Two of these go into each wiper linkage, so 100,000 a year. The shaft carries a wiper arm and is swung by a lever. All heights are from the lever's rear face, forward positive.

- Lever: 5 mm thick with a 13 mm round hole; it must never slip.
- Bearings: two bushes, 12 mm bore and 12 mm long, centred at -11.1 and -61.9.
- Rear retention: a stack of washers ends at -75.05; a DIN 6799 size 10 clip, 1.2 mm thick, goes behind it.
- Arm: M8 on a 1:3 cone, whose 8.6 mm small end is at +51.
- A rubber collar, 15.2 mm bore and 15 mm long, stands on a shoulder at +19.
- Link pull at +14: 280 N at each wipe, 1650 N with a frozen blade. Torque from lever to arm is then 74 N m.
- 65 swings a minute, 1.5 million in all; rain and salt.

At this number the stepped shape is cold headed from 23MnB4, and thread, clip groove and lever knurl are rolled. It is then hardened, the journal ground, and the whole shaft zinc plated. The steps fall away from a 24 mm flange, which also carries the collar.

Torque runs only from lever to arm. At the cone's large end, 11.9 mm, 74 N m gives 222 MPa in shear. The journal takes bending: 1650 N x 25.1 mm on 11.93 mm is 248 MPa. Ground to 11.93 mm, it has 0.046 mm of play in the bush after plating.

The lever's seat is a straight knurl, 13.9 mm over its crests, that cuts 0.45 mm into the 13 mm hole. An 18 mm hub stops the lever. The 16 mm stem stretches the collar by 0.8 mm.

The cone is 8.6 mm at its tip as drawn. Knurl and zinc add about 0.35 mm, so the heading die must be cut smaller.

The model, in CadQuery:

```python
"""Pivot shaft."""

import cadquery as cq

SLEEVE_L = 68
WASHER_T = 2.5
WAVE_GAP = 0.55
SHIM_T = 1.5
GROOVE_D = 10
CLIP_T = 1.2
JOURNAL_D, JOURNAL_PLAY, SHAFT_TAIL = 12, 0.07, 3  # the journal is plated after grinding, which takes 0.024 of this play
KNURL_D, KNURL_PITCH, KNURL_Z = 13.9, 1.6, (0.6, 1.2)  # the lever's seat: a straight knurl to DIN 82, over its crests, and its lead-in
KNURL_BLANK = KNURL_D - KNURL_PITCH / 2  # the teeth are rolled up from this diameter, at which they are drawn plain
HUB_D, HUB_L = 18, 12  # the shoulder on the lever; its length sets the height of the arm's seat
FLANGE_D, FLANGE_T, STEM_D, STEM_L, STEM_TAPER = 24, 2, 16, 19, 3
CONE_TIP, CONE_L, THREAD_D, THREAD_PITCH, THREAD_L = 8.6, 10, 8, 1.25, 10.5  # the standard wiper arm seat, M8 and a cone of 1:3; its 37 fine teeth are drawn plain
LEVER_T = 5
GROOVE_Z = -2 * WASHER_T - SLEEVE_L - WAVE_GAP - SHIM_T


def shaft_profile(journal=JOURNAL_D - JOURNAL_PLAY, thread=THREAD_D):
    """Half section from the rear end to the tip; the header makes it with a thicker journal and a thinner thread blank."""
    end, flange = GROOVE_Z - CLIP_T - SHAFT_TAIL, LEVER_T + HUB_L
    stem = flange + FLANGE_T
    cone = stem + STEM_L + STEM_TAPER
    root = cone + CONE_L
    tip, point = root + THREAD_L, THREAD_D / 2 - THREAD_PITCH
    shank = [(0, end), (JOURNAL_D / 2 - 0.6, end), (journal / 2, end + 1 + journal - JOURNAL_D), (journal / 2, KNURL_Z[0]), (KNURL_BLANK / 2, KNURL_Z[1]), (KNURL_BLANK / 2, LEVER_T)]
    hub = [(HUB_D / 2, LEVER_T), (HUB_D / 2, flange), (FLANGE_D / 2, flange), (FLANGE_D / 2, stem - 0.4), (FLANGE_D / 2 - 0.4, stem), (STEM_D / 2, stem)]
    seat = [(STEM_D / 2, stem + STEM_L), ((CONE_TIP + CONE_L / 3) / 2, cone), (CONE_TIP / 2, root)]
    screw = [(THREAD_D / 2, root), (THREAD_D / 2, root + 1), (thread / 2, root + THREAD_PITCH), (thread / 2, tip - thread / 2 + point), (point, tip), (0, tip)]
    return shank + hub + seat + screw


shaft = cq.Workplane("XZ").polyline(shaft_profile()).close().revolve(360, (0, 0), (0, 1))

# groove for the E-clip
groove = (
    cq.Workplane("XY")
    .workplane(offset=GROOVE_Z - CLIP_T)
    .circle(JOURNAL_D)
    .circle(GROOVE_D / 2)
    .extrude(CLIP_T + 0.05)
)

result = shaft.cut(groove)
```
